Design the upper shell of a removable 10 L clean-water tank that is also the rear skin of a floor cleaning robot. A separate floor plate closes it 15 mm above the shelf it slides on. Heights are from that shelf; x and y from the machine's centre, y to the rear.
- It slides out rearward, guided by a fixed well: x ±130, y up to 140.5, corners of radius 25, sides leaning out 0.6 degrees.
- A wall stands at y 7 and a roof at height 251; two latch keepers hang from the roof down to height 247.7.
- The skin's half width falls from 250.7 at the shelf to 202.8 at height 247; corner centres lie at 82, 82.
- Fixed blocks stand outside x ±205, up to y 49 and 5.8 high.
- Ports in the front face: a 20 mm valve at x 178, height 154; a 16 mm probe at x -165, height 226.
- Hand grips at both rear corners, under latch plates at y 82.5 to 159, carry 60 N each.
- Yearly need: 2,000.

The well takes the middle of the space, so the tank becomes a U round it. Its mean section of 0.049 m² over 230 mm gives 11.3 L, less 0.4 L for the grips.

I mould it in ABS with 3 mm walls, open below so that the core draws out downward; the floor plate is then welded on by hot plate. Below the weld the outer wall runs on as a 1.8 mm hem that hides the seam. At the weld this wall is 5.2 mm thick, and it thins to 3 mm over the next 12 mm of height, so a sink mark may show there. Water 230 mm deep loads the widest flat, the 210 mm of the inner wall behind the well, with at most 0.0023 × 210² / 12 / 1.5 = 5.6 MPa.

The tank clears the well by 1.5 mm. Its hem is notched for the fixed blocks and clears them by 0.5 mm above and about 1.5 mm behind; no wall runs beside them, so the well alone guides it. The grips are recesses 27 mm deep, with four screw bosses each for the latch plates. A 30 mm filling hole lies in the top, under a recess for its flap; the roof covers it until the tank is out.

The model, in build123d:

```python
"""Clean tank. z is measured from the ground, so the shelf lies at z = 186."""

import math
from functools import cache
from build123d import *

CORNER = 82
WALL, THIN = 3, 2.5
DRAFT = 0.6
THIN_COVE = 1.2
ROOT = 0.75
BODY_Z, BODY_HALF = (192, 437), (249.5, 202)
SIDES = (1, -1)
PLATFORM_Z = 186
GRIP_X = 205
GRIP_Y = (-36, 49)
CORE_X, CORE_Y, CORE_R = 130, (10.5, 140.5), 25
TANK_Y, TANK_Z, TANK_FLOOR_Z, BAY_GAP = 10.5, (PLATFORM_Z, 433), 192.3, 1.5
GRIP_ROOM = 5  # the notches in the hem start so far inside the fixed blocks
WELD_Z, WELD_BEAD, WELD_MARGIN, TANK_HEM, HEM_PLAY = 201, (2.2, 1.5), 0.4, 1.8, 0.8
CAP_SEAM_Y, CAP_PLUGS, CAP_PLUG = 23, [(-148, 422), (-191, 422), (-148, 215), (-210, 215)], (5, 0.6)  # the end cap of the right arm is moulded with the tank
LATCH_Y, LATCH_DEPTH, LATCH_Z, RECESS_Z = (82.5, 159), 27, 387, 349
LATCH_SCREW_Y = (93, 148)
LATCH_SCREW_Z = (399, 420)
FILL_Y, FILL_D, FLAP = 179, 30, (80, 150, 198)
FLAP_SCREWS = [(s * 26, 156) for s in SIDES]
BAY_GROOVE_X, BAY_GROOVE, BAY_GROOVE_Z, LATCH_SHOULDER = 34, (5, 180), 305, (4.5, 425)
VALVE_AT, PROBE_AT = (178, 340), (-165, 412)
TANK_PORTS = [(VALVE_AT, 20), (PROBE_AT, 16)]
PILOT, BOSS_D = 2.8, 7.5  # for tapping screws of 3.5
FAR = 300
X, Y, Z = Vector(1, 0, 0), Vector(0, 1, 0), Vector(0, 0, 1)


def between(z, levels, halves):
    return halves[0] + (halves[1] - halves[0]) * (z - levels[0]) / (levels[1] - levels[0])


def body_half(z):
    return between(z, BODY_Z, BODY_HALF)


def slope(height, angle=DRAFT):
    return height * math.tan(math.radians(angle))


def wall_plane(turn, half, z, lean, across=0):
    """A plane on a leaning wall, z outward and y up the wall; turn is 0 at the front, 90 on the left."""
    return Plane(Rot(0, 0, turn) * Pos(across, -half, z) * Rot(90 - lean, 0, 0))


def outline(points):
    """A face through corners (u, v) or (u, v, radius)."""
    edges, ends = [], []
    for k, (u, v, *r) in enumerate(points):
        p = Vector(u, v)
        a, b = ((Vector(*points[(k + way) % len(points)][:2]) - p).normalized() for way in (-1, 1))
        if r and r[0]:
            half = math.radians(a.get_angle(b)) / 2
            run, middle = r[0] / math.tan(half), p + (a + b).normalized() * (r[0] / math.sin(half) - r[0])
            ends.append((p + a * run, p + b * run, Edge.make_three_point_arc(p + a * run, middle, p + b * run)))
        else:
            ends.append((p, p, None))
    for (_, start, arc), (end, _, _) in zip(ends, ends[1:] + ends[:1]):
        edges += [arc] * bool(arc) + ([Edge.make_line(start, end)] if (end - start).length > 1e-6 else [])
    return Face(Wire(edges))


def rect(u0, u1, v0, v1, r=0):
    return [(u0, v0, r), (u1, v0, r), (u1, v1, r), (u0, v1, r)]


def centred(w, h, r=0, at=(0, 0)):
    return rect(at[0] - w / 2, at[0] + w / 2, at[1] - h / 2, at[1] + h / 2, r)


def obround(w, h, at=(0, 0)):
    return centred(w, h, min(w, h) / 2, at)


def square(half):
    return centred(2 * half, 2 * half, half - CORNER)


def grown(points, by):
    """An anticlockwise outline, offset outward."""
    out = []
    for k, (u, v, *r) in enumerate(points):
        p = Vector(u, v)
        a, b = (p - Vector(*points[k - 1][:2])).normalized(), (Vector(*points[(k + 1) % len(points)][:2]) - p).normalized()
        q = p + (a + b).cross(Z) * (by / (1 + a.dot(b)))
        out.append((q.X, q.Y, max(r[0] + math.copysign(1, a.cross(b).Z) * by, 0.5) if r and r[0] else 0))
    return out


def prism(plane, points, start, end, draft=0):
    """An outline on a plane, extruded from one level to another; it narrows on the way by the draft."""
    base, way = plane.offset(start), plane.z_dir * math.copysign(1, end - start)
    with BuildPart() as feature:
        extrude(base * outline(points), amount=abs(end - start), dir=way)
    solid = feature.part.solid()
    if draft:
        solid = solid.draft([f for f in solid.faces() if abs(f.normal_at().dot(way)) < 0.5], Plane(base.origin, z_dir=way), draft)
    return solid


def along_x(points, x0, x1, draft=0):
    return prism(Plane.YZ, points, x0, x1, draft)


def along_y(points, y0, y1, draft=0):
    return prism(Plane.XZ, points, -y0, -y1, draft)


def along_z(points, z0, z1, draft=0):
    return prism(Plane.XY, points, z0, z1, draft)


def block(x0, x1, y0, y1, z0, z1, r=0, draft=0):
    return along_z(rect(x0, x1, y0, y1, r), z0, z1, draft)


def ridges(part, inside=False):
    """The sharp outside edges of a solid, or its sharp inside corners."""
    def sharp(edge):
        at = edge @ 0.5
        normals = [face.normal_at(at) for face, edges in faces if edge in edges]
        return len(normals) == 2 and normals[0].get_angle(normals[1]) > 30 and solid.is_inside(at + (normals[0] - normals[1]) * 0.1) == inside

    solid, faces = part.solid(), [(face, set(face.edges())) for face in part.faces()]
    return part.edges().filter_by(sharp)


def rod(at, way, d, length, draft=0):
    """A round boss or hole from a point; it narrows on the way by the draft."""
    plane = Plane(at, z_dir=way)
    return Solid.make_cone(d / 2, d / 2 - slope(length, draft), length, plane) if draft else Solid.make_cylinder(d / 2, length, plane)


def posts(places, d, z0, z1, draft=0):
    return [rod((x, y, z0), Z * (z1 - z0), d, abs(z1 - z0), draft) for x, y in places]


@cache
def tier(*side):
    """A solid rounded square whose side runs up through (half, z) or (half, z, radius)."""
    section = [*side, *((-h, *rest) for h, *rest in side[::-1])]
    with BuildPart() as feature:
        add(along_y(section, -CORNER, CORNER))
        add(along_x(section, -CORNER, CORNER))
        corner = Solid.revolve(Plane.XZ * outline([(0, side[0][1]), *((h - CORNER, *rest) for h, *rest in side), (0, side[-1][1])]), 90, Axis.Z)
        add([Rot(0, 0, turn) * Pos(CORNER, CORNER) * corner for turn in (0, 90, 180, 270)])
    return feature.part


def skin(half, z0, z1, inset=0, r=0):
    """The solid inside a wall of the skin; r rounds its top."""
    return tier((half(z0) - inset, z0), (half(z1) - inset, z1, r))


def cut(*tools):
    add([solid for tool in tools for solid in (tool if isinstance(tool, list) else [tool])], mode=Mode.SUBTRACT)


def keep(tool):
    add(tool, mode=Mode.INTERSECT)


def ahead_of(y, z0, draft=0):
    """All that lies in front of a cross plane, which leans back from z0 by the draft."""
    return along_x([(-FAR, z0 - 20), (y - slope(20, draft), z0 - 20), (y + slope(FAR, draft), z0 + FAR), (-FAR, z0 + FAR)], -FAR, FAR)


def bay_outline(z, by=0):
    """The room between the clean tank's arms."""
    return grown(rect(-CORE_X, CORE_X, -60, CORE_Y[1], CORE_R), BAY_GAP + by + slope(z - PLATFORM_Z))


def latch_outline(z0, z1, r=0):
    """Seen from the side, it steps in at its top."""
    (y0, y1), (step, z) = LATCH_Y, LATCH_SHOULDER
    return [(y0, z0, r), (y1, z0, r), (y1, z), (y1 - step, z), (y1 - step, z1), (y0 + step, z1), (y0 + step, z), (y0, z)]


def grip_recess(side, by=0):
    """The notch for latch and fingers, open at the top."""
    z0, z1 = RECESS_Z - by, TANK_Z[1] + 5
    with BuildPart() as notch:
        if by:
            add(block(*sorted((side * CORNER, side * FAR)), LATCH_Y[0] - by, LATCH_Y[1] + by, z0, z1, draft=-DRAFT))
        else:
            add(along_x(grown(rect(*LATCH_Y, z0, z1), -0.3), side * 130, side * FAR, -DRAFT))
        cut(skin(body_half, z0 - 5, z1 + 5, LATCH_DEPTH + by))
        back = notch.faces().filter_by(GeomType.CONE).edges()
        fillet(back.sort_by(Axis.Y)[-1] if by else back, THIN_COVE + by)
        if not by:
            keep(along_x(grown(latch_outline(z0, z1, 4), -0.3), side * 130, side * FAR, -DRAFT))
    return notch.part


def corner_x(y, z, inset):
    """How far out the rear left corner of the body stands."""
    return CORNER + math.sqrt((body_half(z) - inset - CORNER) ** 2 - (y - CORNER) ** 2)


def latch_screws(side):
    """Where each screw's head bears."""
    return [Vector(side * (corner_x(y + 3.6, z, 0) - 3.6), y, z) for y in LATCH_SCREW_Y for z in LATCH_SCREW_Z]


def flap_outline(by=0):
    return grown(rect(-FLAP[0] / 2, FLAP[0] / 2, *FLAP[1:], 5), by)


@cache
def tank_body(inset):
    """The tank's outside, or with an inset its inside."""
    z0, z1 = TANK_Z[0] - bool(inset), TANK_Z[1] - inset
    with BuildPart() as tank:
        add(skin(body_half, z0, z1, inset, 0 if inset else 4))
        cut(ahead_of(TANK_Y + inset, z0, DRAFT), along_z(bay_outline(z0 - 1, inset), z0 - 1, z1 + 1, -DRAFT))
        upright = [e for e in tank.edges().filter_by(GeomType.LINE) if e.length > 200 and e.center().Y < TANK_Y + 8 and abs(e.center().X) < 2 * CORNER]
        fillet(upright, 8 - inset)
        if not inset:
            fillet([e for e in tank.faces().sort_by(Axis.Z)[-1].edges() if e.center().Y < TANK_Y + 8 or (abs(e.center().X) < CORE_X + 8 and e.center().Y < CORE_Y[1] + 8)], WALL)
        cut([grip_recess(s, inset) for s in SIDES])
        cut(along_z(flap_outline(0.4 + inset), z1 - THIN, z1 + 1, -1))
    return tank.part


def tank_room():
    with BuildPart() as room:
        add(tank_body(WALL))
        fillet(ridges(room.part).filter_by(lambda e: e.center().Z > TANK_Z[0]), THIN_COVE)
        keep(within_bead(WELD_BEAD[0] + WELD_MARGIN, *TANK_Z))
    return room.part


def grip_notches():
    return [block(*sorted((s * (GRIP_X - GRIP_ROOM), s * FAR)), 0, GRIP_Y[1] + 1.5, TANK_Z[0] - 1, TANK_FLOOR_Z, draft=5) for s in SIDES]


def bay_grooves(reach):
    wall = wall_plane(0, -bay_outline(BAY_GROOVE_Z)[2][1], BAY_GROOVE_Z, DRAFT)
    return [along_y(obround(*BAY_GROOVE, (s * BAY_GROOVE_X, BAY_GROOVE_Z)), FAR, -3 * FAR) & prism(wall, centred(FAR, FAR), -0.8, reach) for s in SIDES]


def tank_face(z):
    return TANK_Y + slope(z - TANK_Z[0])


def within_bead(inset, z0, z1):
    """An upright block whose side lies so far inside the outer edge of the floor's bead."""
    return along_z(square(body_half(WELD_Z) - TANK_HEM - HEM_PLAY - inset + slope(WELD_Z - z0)), z0, z1, DRAFT)


def grip_bevel(side):
    """It blends the floor of the fingers' recess into the skin."""
    z0, z1 = RECESS_Z - 4, RECESS_Z + 1
    edge = tier((FAR, z0 - 3), (FAR, z0), (body_half(z0) + 1, z0), (body_half(z0) - 3, z0 + 3, 6), (body_half(z0) - 12, RECESS_Z), (body_half(z0) - 13, z1 + 3))
    return along_x(rect(LATCH_Y[0] + 2, LATCH_Y[1] - 2, z0, z1), side * 130, side * FAR, -DRAFT) - edge


def cap_marks(reach):
    """The plugs on the right arm's end."""
    return [rod((x, tank_face(z) + CAP_PLUG[1], z), -Y, CAP_PLUG[0], reach) for x, z in CAP_PLUGS]


def cap_seam():
    vee = [(-0.4, CAP_SEAM_Y), (0.4, CAP_SEAM_Y - 1.4), (0.4, CAP_SEAM_Y + 1.4)]
    return [Pos(-CORE_X - BAY_GAP, 0, TANK_Z[0]) * Rot(0, -DRAFT, 0) * along_z(vee, 0, FAR), Pos(-CORE_X, 0, TANK_Z[1]) * Rot(0, -90, 0) * along_z(vee, 0, FAR)]


z0, z1 = TANK_Z
with BuildPart() as tank:
    add(tank_body(0))
    add([rod(at - X * s * THIN, X * -s, BOSS_D - 0.7, s * at.X - corner_x(at.Y, at.Z, LATCH_DEPTH) + 4, -DRAFT) for s in SIDES for at in latch_screws(s)])
    cut(tank_room())
    cut([rod(at - X * s * THIN, X * -s, PILOT + 0.1, s * at.X - corner_x(at.Y, at.Z, LATCH_DEPTH) - 4, 0.5) for s in SIDES for at in latch_screws(s)])
    cut(skin(body_half, z0 - 1, WELD_Z, TANK_HEM, ROOT))
    cut(grip_notches(), [grip_bevel(s) for s in SIDES], cap_marks(WALL), cap_seam())
    with BuildPart(mode=Mode.SUBTRACT):  # the shoulders beside each latch are cored out from above
        add(block(-FAR, FAR, LATCH_Y[0] + 0.6, LATCH_Y[1] - 0.6, LATCH_SHOULDER[1] - 2, z1 + 1, draft=-DRAFT))
        cut(skin(body_half, LATCH_Z, z1 + 5, LATCH_DEPTH - 0.5))
        keep(along_z(square(body_half(z1) - WALL - 0.5), LATCH_SHOULDER[1] - 3, z1 + 2, -DRAFT))
    add(posts(FLAP_SCREWS, BOSS_D - 0.5, z1 - THIN - 1, z1 - 12.5, 1))
    cut(posts([(0, FILL_Y)], FILL_D, z1 - 8, z1), posts(FLAP_SCREWS, PILOT + 0.1, z1 - THIN, z1 - 10.5, 0.5), bay_grooves(1))
    cut([rod((x, 0, z), Y, d, 20) for (x, z), d in TANK_PORTS])

result = tank.part
```
